Housing of a small hand-turned air valve, one for each digit of an exercise glove; 100,000 a year.

Datum: centre of the air way; y along the air, z along the plug; millimetres.
- Soft tubes, 4 bore and 6 or 7 outside, push on at both ends of y; up to 160 kPa.
- Rubber sleeve: 8.4 outside, tapered 0.5°, z = -3 to 4.5. Two 1.1 ribs, 4.1 out at 135° and 315°, above z = 2.5, must stop it turning.
- Plug: 6.4 shaft with a 2.5 cross hole. Its snap foot grips below z = -7.2 and its hub sits at z = 6.2.
- Two plug lugs, 45° wide and 1.5 deep, reach radius 5.4 and lie on y when open. They may turn +90° only.
- Two shaft ribs on y, reaching radius 3.5, must click at both ends.
- Handle force: 10 N at radius 13.5.

Acetal suits a snap and a click that are worked often, and 100,000 a year pays for a mould. It parts at z = 0 through both hose tails, so the 11 mm barrel tapers by 1° up and down from there.

Each tail has a 5.4 mm crest for the 4 mm tube and a 2.5 mm bore to match the plug. The sleeve's seat ends on a floor at z = -3, and two slots hold its ribs. Below, a 6.65 mm hole passes the shaft, and the foot snaps under the end face at z = -7.

Between clicks that hole squeezes the shaft's ribs by about 0.18 mm; four grooves at quarter turns free them. In the top rim, two notches of 135° leave a 45° lug its 90° of travel. A 10 N push puts 135 N·mm / (2 x 4.8 mm) = 14 N on each stop, about 9 MPa on 1.5 mm², which acetal carries easily.

The model, in FreeCAD:

```python
"""Stopcock body. The plug stands along z, the air runs along y."""

import math
import FreeCAD as App
import Part
from FreeCAD import Vector

DRAFT = 1
SMALL_BARB = (4.4, 5.4, 5.5)
AIR_BORE = 2.5
COCK_D, COCK_UP, COCK_DOWN, COCK_BOSS_D, COCK_SHOULDER = 11, 6, 7, 7, 6
LINER_D = 8.4
LINER_L = 6
LINER_TAPER = 0.5
LINER_KEY_D, LINER_KEY_AT, LINER_KEY_ANGLE, LINER_KEY_Z = 1.4, 4, 135, 2.5  # two ribs above the seal keep the liner's holes on the air way
PLUG_D = 6.4
PLUG_PLAY = 0.25
DETENT_D = 1.6
DETENT_H = 0.3
HUB_GAP = 0.2
LUG_ANGLE, LUG_H = 45, 1.5  # the plug's two lugs run a quarter turn in notches of the body


def turned(points, axis=Vector(0, 0, 1)):
    """Revolves a half section (radius, height) about an axis through the origin."""
    section = [Vector(r, 0, 0) + axis * h for r, h in points]
    return Part.Face(Part.makePolygon(section + section[:1])).revolve(Vector(0, 0, 0), axis, 360)


def barb(size, foot, way=1):
    """Half section of a hose tail, from its shoulder at foot to its tip."""
    stem, crest, length = size
    return [(r, foot + way * h) for r, h in ((stem / 2, 0), (stem / 2, length * 0.55), (crest / 2, length * 0.55), (crest / 2, length * 0.55 + 0.4), (stem / 2 - 0.2, length))]


def sector(radius, start, sweep):
    """A fan about the origin, wider than radius."""
    return [(0, 0), *[(2 * radius * math.cos(a), 2 * radius * math.sin(a)) for a in (math.radians(start + sweep * k / 3) for k in range(4))]]


def liner_seat(z):
    """Radius of the drafted bore that the liner sits in."""
    return LINER_D / 2 + z * math.tan(math.radians(LINER_TAPER))


def polar(radius, count, start=0):
    """Points spread evenly on a circle about the z axis."""
    angles = [math.radians(start + 360 * k / count) for k in range(count)]
    return [Vector(radius * math.cos(a), radius * math.sin(a), 0) for a in angles]


def lug_fans(sweep):
    """Two opposite fans that begin at the lugs' trailing faces, on top of the body."""
    fans = []
    for middle in (-90, 90):
        points = [Vector(x, y, COCK_UP) for x, y in sector(COCK_D, middle - LUG_ANGLE / 2, sweep)]
        fans.append(Part.Face(Part.makePolygon(points + points[:1])))
    return fans


tail = barb(SMALL_BARB, COCK_SHOULDER)
half = [(COCK_BOSS_D / 2, COCK_SHOULDER), *tail, (0, tail[-1][1])]
taper, floor, hole = math.tan(math.radians(DRAFT)), -LINER_L / 2, (PLUG_D + PLUG_PLAY) / 2

part = turned([(0, -COCK_DOWN), (COCK_D / 2 - COCK_DOWN * taper, -COCK_DOWN), (COCK_D / 2, 0), (COCK_D / 2 - COCK_UP * taper, COCK_UP), (0, COCK_UP)])
part = part.fuse(turned([*[(r, -h) for r, h in half[::-1]], *half], Vector(0, 1, 0))).removeSplitter()
part = part.cut(turned([(0, -COCK_DOWN), (hole, -COCK_DOWN), (hole + 0.05, floor - 0.3), (hole + 0.35, floor), (liner_seat(floor), floor),
                        (liner_seat(COCK_UP - 0.3), COCK_UP - 0.3), (liner_seat(COCK_UP) + 0.3, COCK_UP), (0, COCK_UP)]))

key_h = COCK_UP - LINER_KEY_Z
key_top = LINER_KEY_D / 2 + key_h * math.tan(math.radians(LINER_TAPER))
for p in polar(LINER_KEY_AT, 2, LINER_KEY_ANGLE):
    part = part.cut(Part.makeCone(LINER_KEY_D / 2, key_top, key_h, p + Vector(0, 0, LINER_KEY_Z)))

for p in polar(PLUG_D / 2 + DETENT_H - DETENT_D / 2, 4):
    part = part.cut(Part.makeCylinder(DETENT_D / 2 + 0.05, COCK_DOWN + floor, p + Vector(0, 0, -COCK_DOWN)))

part = part.cut(Part.makeCylinder(AIR_BORE / 2, 2 * tail[-1][1], Vector(0, -tail[-1][1], 0), Vector(0, 1, 0)))

for fan in lug_fans(90 + LUG_ANGLE):
    part = part.cut(fan.extrude(Vector(0, 0, -LUG_H - HUB_GAP)))

result = part.removeSplitter()
Part.show(result)
```
